The gearmotors of an animatronic figure bear only 120 N across their shafts, but the cranks on them are pulled much harder. This part holds a separate bearing for the crank, between the motor and a 5 mm mounting plate.

From the motor's mounting face:
- a round nose, 19 mm in diameter and 10 mm long, is true to the shaft;
- three M6 threads lie on a 50.8 mm circle; M6 × 35 screws come through the plate and this part;
- the shaft stands out 33 mm.

The crank's hub carries a 6003 ball bearing (17 × 35 × 10 mm), which goes in together with the crank from the plate's side and must be free to settle endways, flush with the plate. Its inner ring may touch nothing fixed.

The rod pulls with up to 1.7 kN, 36 mm beyond the bearing's middle. Seven per figure: 84 a year.

Bearing and motor shaft must share one axis, or the shaft is bent at each turn. So the part is turned, with the 35 mm bearing seat and the 19 mm bore for the motor's nose cut in one chucking.

One ball bearing cannot hold the crank straight against 1.7 kN × 36 mm = 61 N m: the motor's shaft would get about 1.7 kN, 14 times the 120 N that it bears. So the crank's hub carries a second 6003, 20 mm behind the first, toward the motor. The first bears 1.7 kN × 56 / 20 = 4.8 kN and the second 1.7 kN × 36 / 20 = 3.1 kN, and the shaft only has to turn the crank. The static rating of a 6003 is 3.25 kN, but a bearing that makes at most 25 turns a minute and need not run quietly may take twice that. At 36 mm apart they would bear only 3.4 and 1.7 kN, but then the tail's motor would come through its skin and a rod in the belly would have to make way for the left shoulder motor by 22 mm instead of 6.

It is a disc of 68 mm, 41 mm long. From the plate's side come 30 mm of seat for both bearings, then 2 mm of relief at 30 mm diameter, then 9 mm of bore on the nose. The relief leaves a shoulder for the outer ring only and keeps the inner ring clear. The nose ends 1 mm inside it, short of the second bearing. The seat is H7, so the bearings slide in with the crank and float.

Three 6.6 mm holes on the 50.8 mm circle leave 4.6 mm of wall beside the seat. Because the rod pulls beyond the bearings, the seat sees 4.8 kN under the first. On 35 × 10 mm that is about 14 MPa, so aluminium 6061-T6 is strong enough; it also turns quickly and needs no paint on its fits.

The motor's shaft ends 8 mm inside the part, so the set screw that keeps the crank on it sits between the two bearings, 26 mm from the motor's face. A 6 mm hole in the part's side lets the key in, midway between two of the screw holes. The part fits the motor in three positions; the one that turns this hole to the free side is used. The hole's inner edge is deburred, since the second bearing slides past it.

The neighbours have to follow, and this is asked of their designers:
- crank's hub: 20 mm longer at 17 mm diameter, with the second 6003 and the set screw's thread between the bearings;
- motor screws: M6 × 55 in place of M6 × 35, which again leaves 9 mm in the motor's threads;
- foam skin, as each motor sits 20 mm further from its plate: the hollows for the shoulder motors 8 mm deeper, and the tail's hatch up to 20 mm deeper over its motor, where about 8 mm of foam remains;
- left lower rod along the belly: bent 6 mm down under the left shoulder motor, which would otherwise cut 1.6 mm into it and could not be slid in over it.

The part in FreeCAD (millimetres):

```python
"""Bearing housing. Centred on the motor's nose by an H7 bore, it carries the crank's overhang on two bearings, which slide in with the crank and float."""

import math
import FreeCAD as App
import Part
from FreeCAD import Vector

CLEARANCE = {3: 3.4, 4: 4.5, 5: 5.5, 6: 6.6, 8: 9, 10: 11, 12: 13, 14: 15}
MOTOR_PCD = 50.8
MOTOR_NOSE = 19
HOUSING = 68
HOUSING_LENGTH = 41
HOUSING_RELIEF = (30, 32)
CRANK_BEARING = (17, 35, 10)  # 6003, two in one H7 seat
BEARING_PITCH = 20
KEY_HOLE = 6  # for the key of the crank's set screw


def polar(length, angle):
    return Vector(length * math.cos(math.radians(angle)), length * math.sin(math.radians(angle)), 0)


LEAD_IN = 0.5
FORWARD = Vector(1, 0, 0)

HOUSING_HOLES = [Part.makeCylinder(CLEARANCE[6] / 2, HOUSING_LENGTH, polar(MOTOR_PCD / 2, a)) for a in (0, 120, 240)]

SEAT_DEPTH = BEARING_PITCH + CRANK_BEARING[2]
KEY_WAY = Part.makeCylinder(KEY_HOLE / 2, HOUSING / 2, Vector(-HOUSING / 2 - 1, 0, HOUSING_LENGTH - SEAT_DEPTH / 2), FORWARD)  # comes in between the bearings

part = Part.makeCylinder(HOUSING / 2, HOUSING_LENGTH)
part = part.cut(Part.makeCylinder(MOTOR_NOSE / 2, HOUSING_LENGTH))
for d, depth in ((CRANK_BEARING[1], SEAT_DEPTH), HOUSING_RELIEF):
    part = part.cut(Part.makeCylinder(d / 2, depth, Vector(0, 0, HOUSING_LENGTH - depth)))

circles = [e for e in part.Edges if isinstance(e.Curve, Part.Circle)]
top = [e for e in circles if abs(e.CenterOfMass.z - HOUSING_LENGTH) < 1e-4]
nose = [e for e in circles if abs(e.CenterOfMass.z) < 1e-4 and abs(e.Curve.Radius - MOTOR_NOSE / 2) < 1e-4]
part = part.makeChamfer(LEAD_IN, top + nose)

for cutter in [*HOUSING_HOLES, KEY_WAY]:
    part = part.cut(cutter)

result = part
Part.show(result)
```
